- Closes the upright gap between two half-round plastic covers, at the front and at the rear of a hospital robot: 400 a year.
- Measured from the body's axis, the covers have an outside radius of 252.5 mm and an inside radius of 249.5 mm. Their edges stand 10 mm to each side of the middle, and they are 733 mm tall.
- Behind the gap, the flat edge of a steel deck lies 246 mm from the axis, near the top.
- One cover must still slide away sideways while the other stays.
- It is wiped with disinfectant every day, should look flush, and must hide the inside even if the covers sit slightly apart.

The section is the same over the whole height, so I have it extruded in ABS, like the covers, and saw it to 733 mm. The 400 pieces use about 290 m a year.

The face is 19.8 mm wide and fills the 20 mm gap with 0.1 mm on each side. Wings reach 8 mm behind each cover and follow its inside radius. One wing is bonded to its cover; the other only lies behind the second cover, which can therefore slide away. If the gap opens a little, the wings still block the view.

The strip is 5.5 mm deep, which puts its back 1 mm in front of the deck's edge, so a push near the top is soon backed by steel. Over most of the height there is no deck behind it, and the bonded wing alone takes the push. Behind the face I leave a channel 15.8 mm wide, so the face is 2 mm thick and the section has no heavy lump that would sink as it cools.

CAD program (OpenSCAD, mm):

```openscad
// Seam strip. The origin is at its foot, in the middle of the face; the body's axis lies behind it, at y = BODY_R.

$fn = 96;

WALL = 3;
BODY_H = 733;
BODY_R = 252.5;
STRIP_W = 20;
STRIP_WING = 8;

function behind(x) = round(100 * (BODY_R - sqrt(pow(BODY_R - WALL, 2) - x * x) + 0.02)) / 100;

// Section of the seam strip, face toward -y: it lies flush between the shells, and its wings reach behind them.
module strip_outline() {
    edge = STRIP_W / 2 - 0.1;
    tip = STRIP_W / 2 + STRIP_WING;
    half = [
        [edge, 0], [edge, behind(edge)], [tip, behind(tip)],
        [tip, 5.5], [edge - 2, 5.5], [edge - 2, 2]
    ];
    polygon(concat(half, [for (i = [len(half) - 1 : -1 : 0]) [-half[i][0], half[i][1]]]));
}

linear_extrude(height = BODY_H)
    strip_outline();
```
